Here is the core of a pool robot's full-width floor brush; we build 3,000 a year. Eight bought brush segments, each 80 long with a 25 mm bore, slide over it and fill 320 either side of the middle. A turned journal plugs into each end, made to suit your bore, with a 1.9 mm collar against the end face. The journals run in bushes whose inner faces stand 320.5 from the middle. One 4 mm spring pin at 307.5 on each side must lock segment, core and journal together. The brush takes up to 1 N m. The worst load is the whole machine set down on it, 250 N, perhaps on one spot in the middle, with the bushes' centres 650 apart. Chlorinated and salt water.

Set down on a kerb, the core bends as a beam: 250 x 650 / 4 = 41 N m. The segments fix the outside at 25 mm, so only the wall is open. In 316 tube, 1.5 mm gives 41,000 / 614 = 67 MPa and a sag of about 1 mm, so a thicker wall would only add mass to the arms.

Standard tube needs nothing but sawing and drilling. The length is 636: with a collar at each end that leaves 0.6 mm to each bush. A 4 mm hole goes straight across at 307.5 on either side. There, close to the bearings, the bending is small, so the holes cost little strength, and one pin at each end carries the torque from journal to tube and brush.

The part in CadQuery (millimetres):

```python
"""Roller tube."""

import cadquery as cq

TUBE_D, TUBE_WALL, TUBE_L = 25, 1.5, 636
ROLLER_PIN, ROLLER_PIN_X = (4, 35), 307.5

cross_holes = (
    cq.Workplane("YZ", origin=(-20, 0, 0))
    .pushPoints([(0, s * ROLLER_PIN_X) for s in (1, -1)])
    .circle(ROLLER_PIN[0] / 2)
    .extrude(40)
)

tube = (
    cq.Workplane("XY", origin=(0, 0, -TUBE_L / 2))
    .circle(TUBE_D / 2)
    .circle(TUBE_D / 2 - TUBE_WALL)
    .extrude(TUBE_L)
    .cut(cross_holes)
)

result = tube
```
